Copper contact clips in a 400 A switch are bolted to their conductors from behind, and this part provides the threads inside each clip. The clip's floor is 2 mm copper, 44 mm long and 18 mm wide between its upright sides, with 2 mm bend radii in the corners and two 6.6 mm holes 22 mm apart on its centreline; the sides close to 6.35 mm higher up, so no spanner gets in. The M6 bolts reach 8.1 mm above the floor's underside, must find at least 5 mm of thread and mustn't turn the part as they tighten. In some clips a flat steel key stands on top of it, between the bolts; it works indoors at up to 40 °C, and 12,000 are used a year.

Two loose nuts would spin in the 18 mm channel with no way to hold them. A single bar with both threads can't: it is 40 mm long, so it meets the clip's sides after a small turn. It slides in from the clip's open end.

I saw it from 12 x 6 mm mild steel flat, drill and tap two M6 holes 22 mm apart, and zinc plate it. There is nothing else to machine.

The 12 mm width fits the flat of the floor. Between the bend radii that flat is 18 - 2 x 2 = 14 mm wide, so the bar lies down fully instead of riding up on the corners. It also spreads the pull of both bolts over the thin, fairly soft copper.

At 6 mm thick, its top is 8 mm above the underside of the clip. The bolts end 8.1 mm up, so they use the full 6 mm of thread and hardly stand proud of the face that the key rests on.

The model, in build123d:

```python
"""Nut bar."""

from build123d import *

CLIP_BOLTS = (-11, 11)
NUT_BAR_T = 6


def outline(points, radius=0):
    with BuildSketch() as sketch:
        with BuildLine():
            Polyline(*points, close=True)
        make_face()
        if radius:
            fillet(sketch.vertices(), radius)
    face = sketch.face()
    return face if face.normal_at().Z > 0 else -face


def holes(plane, points, d, depth=1200):
    """Holes that reach depth / 2 to each side of the plane."""
    with Locations(*[plane.location * Pos(*p) for p in points]):
        Cylinder(d / 2, depth, mode=Mode.SUBTRACT)


points = [(-6, -20), (6, -20), (6, 20), (-6, 20)]
t = NUT_BAR_T
radius = 0
bores = [(6, [(0, v) for v in CLIP_BOLTS])]

with BuildPart() as p:
    extrude(outline(points, radius), t)
    for d, places in bores:
        holes(Plane.XY, places, d)

result = p.part
```
